Two angles on each side of a kit-built robot car hang an upright trim plate beside the deck. Design the angle.

Datum: the line where the deck's underside meets the plane of the trim plate's inner face, at 90°.
- Deck: one M3 screw, 11.4 mm inboard of the datum. At the rear angle the deck lies 1.6 mm higher, and a nylon spacer, 6 mm across, fills the step.
- Trim plate, 1.6 mm thick: two M3 screws, 6 and 16 mm below the datum.
- Nuts, 5.5 mm across flats, sit on the inside of the angle.
- If the car is lifted by its side plates, each angle takes a quarter of 1.4 kg, about 3.5 N.
- Pupils handle it bare-handed, indoors, and reuse it.
- Yearly need: 40,000.

At 40,000 a year a small angle belongs in a progressive die. I use 1 mm DC01 steel, which bends easily, and nickel plate it against fingerprints and rust.

The strip is 7 mm wide. The weakest place is the deck hole, where 3.6 mm of width is left around 3.4 mm. The lifting force acts 12.2 mm away, in the middle of the trim plate: 3.5 x 12.2 = 43 N mm on a section modulus of 0.57 mm³, allowing for the rounded edges, or 75 MPa. DC01 yields at 140 MPa or more.

The inside bend radius is 1.2 mm, so the flat of each leg begins 2.2 mm from the datum. The corner of the upper nut on the trim plate comes to 2.8 mm and sits flat. Each leg ends 4 mm past its last hole, with corners rounded to 1 mm.

The die leaves sharp edges, with a burr along one side of them that can cut bare fingers. So I have the angles tumbled with abrasive stones, after bending and before plating, until the burr is gone and the edges are rounded by about 0.2 mm. The nickel then covers the rounded edges too.

The part in FreeCAD (millimetres):

```python
"""Side bracket, drawn upside down: the x axis is the datum, the deck's leg lies on z = 0, and the trim plate's leg rises from it."""

import math
import FreeCAD as App
import Part
from FreeCAD import Vector

HOLE = 3.4
M3 = 3
BEND_R, TAB_R = 1.2, 1
SIDE_BRACKET = dict(width=7, t=1, angle=90, legs=(15.4, 20), holes=((11.4,), (6, 16)))


def leg_planes(angle):
    """The outer faces of a bracket's legs: y runs from the corner to the tip, z into the metal."""
    return (
        App.Placement(Vector(0, 0, 0), App.Rotation(Vector(0, 0, 1), 180)),
        App.Placement(Vector(0, 0, 0), App.Rotation(Vector(1, 0, 0), angle)),
    )


def bracket(width, t, angle, legs, holes, tapped=False):
    """A bent strip: its outer corner is the x axis, and its first leg lies on z = 0 toward -y."""
    tangent = (BEND_R + t) * math.tan(math.radians(angle / 2))
    section = Part.Face(Part.makePolygon([
        Vector(-width / 2, -tangent, 0),
        Vector(width / 2, -tangent, 0),
        Vector(width / 2, -tangent, t),
        Vector(-width / 2, -tangent, t),
        Vector(-width / 2, -tangent, 0),
    ]))
    piece = section.revolve(Vector(0, -tangent, BEND_R + t), Vector(1, 0, 0), angle)
    for plane, leg, along in zip(leg_planes(angle), legs, holes):
        tab = Part.makeBox(width, leg - tangent, t, Vector(-width / 2, tangent, 0))
        corners = [e for e in tab.Edges
                   if abs(e.CenterOfMass.y - leg) < 1e-6 and abs(e.CenterOfMass.z - t / 2) < 1e-6]
        tab = tab.makeFillet(TAB_R, corners)
        for y in along:
            tab = tab.cut(Part.makeCylinder((M3 if tapped else HOLE) / 2, t, Vector(0, y, 0)))
        piece = piece.fuse(tab.transformed(plane.toMatrix()))
    return piece.removeSplitter()


result = bracket(**SIDE_BRACKET)  # edges are drawn sharp; tumbling before plating rounds them by about 0.2
Part.show(result)
```
